This part joins the guide blocks, ball nut and tool saddle of a robot's upright axis, inside a channel. Datum at mid-stroke: x up, midway between the blocks; y from the channel's centre line; z from its floor.

- Blocks: at x = ±21, tops at z = 23, M4 threads 6 mm deep at y = 13 and 39.
- Ball nut: axis y = -20, z = 30, fitted from below; body 24 mm, 24 mm long past a 40 mm flange with 30 mm flats; M4 on a 32 mm circle. It must be free to find the screw's line before it is tightened.
- Saddle: above the channel's edges at z = 54; M5 at x = 2 and 34, y = 15 and 35.
- Switch flag: on the upper end, M3 at y = 28, z = 45 and 51.
- Buffers, 12 mm across, at y = 13.5, z = 30: faces at x = -93 and 94, to be met after 51 mm.
- Channel walls: y = ±44.
- The screw's bearing block: underside at x = 39, y = -42 to 2, z up to 52. The part runs up beside it.

The nut pushes with up to 540 N; the lower buffer may give 1.45 kN. 300 a year.

Nut and rail lie side by side, 46 mm apart, so the part is an L milled from 6061-T6. A column over the rail, y = 7 to 43.5, carries blocks and saddle. An arm 24 mm long in x reaches across to the nut and is as long as the nut's body.

The nut's 540 N at 46 mm makes 25 N m, which the blocks take as 590 N each over their 42 mm spacing. In the arm, at the column's edge, bending is 540 × 27 / (32 × 24² / 6) = 5 MPa. The inner corner has a radius of 8.5 mm.

The nut's bore is 24.4 mm, so the nut can settle on the screw's line. Counterbores 12 mm deep leave 20 mm under the heads, and M4 × 25 screws enter the blocks by 5 mm.

The ends at x = -42 and 43 meet the buffers after 51 mm. The column starts at y = 7, so it covers each buffer's full face and passes the bearing block with 5 mm between them. At the upper buffer the arm still ends 6 mm below that block. The top, at z = 55, keeps the saddle 1 mm above the channel.

CAD program (CadQuery, mm):

```python
"""Z carriage."""

import math
import cadquery as cq

BOTH = (-1, 1)
PITCH = {3: 0.5, 4: 0.7, 5: 0.8, 6: 1.0, 8: 1.25, 14: 2.0}
CLEAR = {3: 3.4, 4: 4.5, 5: 5.5, 6: 6.6, 8: 9.0, 14: 15.5}
COUNTERBORE = {3: 6.5, 4: 7.8, 5: 9.5, 6: 11.0}
LEAD_IN = 0.5
CHANNEL_W = 96
CHANNEL_WALL = 4
RAIL_SEAT = 1
FLAG_SCREWS = [(7, 16), (13, 16)]
EG15_BLOCK_H = 24
EG15_HOLES = [(0, 13 * j) for j in BOTH]
NUT_1210_BODY, NUT_1210_FLANGE, NUT_1210_CIRCLE, NUT_1210_BOLT = 24, 40, 32, 4
NUT_PLAY = 0.4  # in its bore, so that the nut finds the screw's line before it is bolted tight
Z_SCREW_Y = -20
Z_SCREW_H = 30
Z_RAIL_Y = 26
Z_GUIDE_BLOCK_X = 21
Z_CARRIAGE_SPAN = (-42, 43)
Z_CARRIAGE_TOP = 55
Z_COLUMN_Y, Z_NUT_ARM_L, Z_NUT_ARM_Z, Z_CARRIAGE_GRIP = (7, 43.5), 24, 14, 20
Z_SADDLE_X = 18
Z_SADDLE_SCREWS = [(16 * i, y) for i in BOTH for y in (15, 35)]
Z_SWITCH_H = 38


def tapped(body, face, size, depth, points):
    """Blind threads, drilled three pitches deeper."""
    return (
        body.copyWorkplane(face)
        .pushPoints(points)
        .hole(size, depth)
        .copyWorkplane(face)
        .pushPoints(points)
        .hole(size - PITCH[size], depth + 3 * PITCH[size])
    )


def square(pitch, u=0, v=0):
    return [(u + i * pitch / 2, v + j * pitch / 2) for i in BOTH for j in BOTH]


def bolt_square(circle, u=0, v=0):
    return square(circle / math.sqrt(2), u, v)


Z_CARRIAGE_Z = EG15_BLOCK_H - RAIL_SEAT
Z_CARRIAGE_SCREWS = [(i * Z_GUIDE_BLOCK_X + x, Z_RAIL_Y + y) for i in BOTH for x, y in EG15_HOLES]

(low, high), (near, far), top = Z_CARRIAGE_SPAN, Z_COLUMN_Y, Z_CARRIAGE_TOP
arm, tip = low + Z_NUT_ARM_L, Z_SCREW_Y - NUT_1210_FLANGE / 2

top_face = cq.Workplane("XY", origin=(0, 0, top))
nut_face = cq.Workplane("ZY", origin=(low, 0, 0))  # local x is Z, local y is Y
flag_face = cq.Workplane("YZ", origin=(high, 0, 0))

corners = [(arm, near), (high, near), (high, far), (low, far), (low, tip), (arm, tip)]
block = (
    cq.Workplane("XY", origin=(0, 0, Z_CARRIAGE_Z))
    .polyline(corners)
    .close()
    .extrude(top - Z_CARRIAGE_Z)
    .edges("|Z")
    .edges(cq.selectors.NearestToPointSelector((arm, near, (Z_CARRIAGE_Z + top) / 2)))
    .fillet(8.5)
)

nut_arm_w = NUT_1210_FLANGE - 4
block = block.union(
    cq.Workplane("XY", origin=(low, Z_SCREW_Y - nut_arm_w / 2, Z_NUT_ARM_Z))
    .box(Z_NUT_ARM_L, nut_arm_w, Z_CARRIAGE_Z - Z_NUT_ARM_Z, centered=False)
)

# A bore with its lead-in.
bore = NUT_1210_BODY + NUT_PLAY
block = (
    block.copyWorkplane(nut_face)
    .pushPoints([(Z_SCREW_H, Z_SCREW_Y)])
    .cskHole(bore, bore + 2 * LEAD_IN, 90, Z_NUT_ARM_L)
)
block = tapped(block, nut_face, NUT_1210_BOLT, 9.5, bolt_square(NUT_1210_CIRCLE, Z_SCREW_H, Z_SCREW_Y))

block = (
    block.copyWorkplane(top_face)
    .pushPoints(Z_CARRIAGE_SCREWS)
    .cboreHole(CLEAR[4], COUNTERBORE[4], top - Z_CARRIAGE_Z - Z_CARRIAGE_GRIP, top - Z_CARRIAGE_Z)
)
block = tapped(block, top_face, 5, 14, [(Z_SADDLE_X + x, y) for x, y in Z_SADDLE_SCREWS])
block = tapped(
    block, flag_face, 3, 6, [(CHANNEL_W / 2 - CHANNEL_WALL - z, Z_SWITCH_H + y) for y, z in FLAG_SCREWS]
)

result = block
```
